Slings must not jump out of a forged hoist hook when they go slack. Design the latch that shuts its mouth; each hoist has two such hooks, so 6,000 a year.

Datum: the axis of a 4 mm rivet through a lug on the hook's neck, 15.2 mm thick. The inside of the hook's point, which the shut latch rests against, lies 13.6 mm forward of the rivet at 64 mm below it, and 20 mm forward at 54 mm below. The neck's inner edge lies behind the rivet: 7 mm back at 15 mm below, 21 mm back at 39 mm below. The neck is 28 mm thick. The latch swings inward until it meets the neck, and a 30 mm bar must then pass the point. A small torsion spring round the rivet, inside the lug's slot, presses one leg on the latch. Thumb force only; rain and grit.

A flat strip would bend when a sling knocks it sideways, so the latch is a channel of 1.5 mm sheet. It is 19 mm wide outside and 16 mm inside, which leaves 0.4 mm on each side of the lug. Its web lies 13.5 mm forward of the rivet and ends 64.4 mm below it, just inside the hook's point. A sling that pushes outward therefore presses the latch onto the hook. The web also gives the spring's leg a flat to bear on.

The cheeks are about 10 mm deep along the web and widen only at the top, to take the rivet. Their depth sets the opening. They land on the neck after about 35°, and some 34 mm then remain between web and point. Deeper cheeks would land sooner and narrow the mouth.

At 6,000 a year a progressive die pays: it pierces, trims, folds and parts the latch. DC01 folds without cracking; zinc plating follows.

The model, in OpenSCAD:

```openscad
// Latch. A channel that hangs from its rivet, which lies along y.

$fn = 96;
eps = 0.01;

LATCH_W = 19;
LATCH_T = 1.5;
LATCH_BACK = 13.5;
LATCH_L = 64.4;
LATCH_EAR = 5.5;

half = LATCH_W / 2;

// Its free edge, from the tip up to the ear.
latch_cheek = [
    [-3, -LATCH_L, 5],
    [-3.5, -7, 3],
    [LATCH_EAR, -5, 4],
    [LATCH_EAR, LATCH_EAR, 5]
];

function xy(p) = [p[0], p[1]];
function unit(v) = v / norm(v);

// The arc of radius r that rounds corner p between its neighbours a and b.
function arc(a, p, b, r) =
    let (
        u = unit(a - p),
        v = unit(b - p),
        h = acos(u * v) / 2,
        centre = p + unit(u + v) * r / sin(h),
        from = p + u * r / tan(h) - centre,
        start = atan2(from[1], from[0]),
        turn = sign(cross(p - a, b - p)) * (180 - 2 * h),
        steps = ceil($fn * abs(turn) / 360)
    )
    [for (i = [0 : steps])
        centre + r * [cos(start + turn * i / steps), sin(start + turn * i / steps)]];

// A polygon; a third number rounds that corner.
module outline(points) {
    n = len(points);
    polygon([
        for (i = [0 : n - 1])
            let (p = points[i])
            each len(p) == 3
                ? arc(xy(points[(i + n - 1) % n]), xy(p), xy(points[(i + 1) % n]), p[2])
                : [p]
    ]);
}

// The edge view of the bent strip, open towards +x.
module channel() {
    inner = half - LATCH_T;
    outline([
        [6, half],
        [-LATCH_BACK, half, 2 * LATCH_T],
        [-LATCH_BACK, -half, 2 * LATCH_T],
        [6, -half],
        [6, -inner],
        [-LATCH_BACK + LATCH_T, -inner, LATCH_T],
        [-LATCH_BACK + LATCH_T, inner, LATCH_T],
        [6, inner]
    ]);
}

difference() {
    intersection() {
        translate([0, 0, -LATCH_L - eps])
            linear_extrude(LATCH_L + 6 + eps)
                channel();
        rotate([90, 0, 0])
            linear_extrude(LATCH_W + 2 * eps, center = true)
                outline([[-15, -LATCH_L], each latch_cheek, [-15, LATCH_EAR]]);
    }
    rotate([90, 0, 0])
        cylinder(d = 4, h = LATCH_W + 2 * eps, center = true);
}
```
